Please design the soft foot for the ends of a drone's landing skids, four to a machine and 12,000 a year.

The skid is a smooth tube, 20 mm outside. From its end, 202 mm are free before a hard leg fitting, 27 mm across and concentric with the tube. That fitting must not touch a flat floor when the drone stands. A plug with a 33 mm head closes the tube's end and keeps the foot from sliding off.

With a full tank each foot carries 65 N at rest, and up to 260 N for a moment when one corner lands first. The ground may be concrete, gravel or wet stubble. Feet wear out, so a field crew should be able to renew them without glue.

A thick foam sleeve spreads the load and softens the landing. Foam tube is sold by length, so each foot is simply sawn off, with no mould.

The outside is 34 mm, which holds the leg fittings 3.5 mm off the floor before the foam settles. How far it settles under 65 N is to be tested. The wall is 7.3 mm.

The bore is 19.4 mm, so the foam stretches by 0.6 mm over the tube and grips without glue. The plug's head covers most of the end face and stops it from creeping off.

A length of 178 mm spreads the load over most of the free tube and leaves 24 mm to the fitting, so the foam can shift a little without jamming against it.

The part in FreeCAD (millimetres):

```python
"""Skid cushion."""

import FreeCAD as App
import Part
from FreeCAD import Vector

SKID_Z = 17
CUSHION_LENGTH, CUSHION_BORE = 178, 19.4


def tube(diameter, bore, start, end):
    base = Vector(0, 0, start)
    outer = Part.makeCylinder(diameter / 2, end - start, base)
    return outer.cut(Part.makeCylinder(bore / 2, end - start, base))


cushion = tube(2 * SKID_Z, CUSHION_BORE, -CUSHION_LENGTH, 0)

result = cushion
Part.show(result)
```
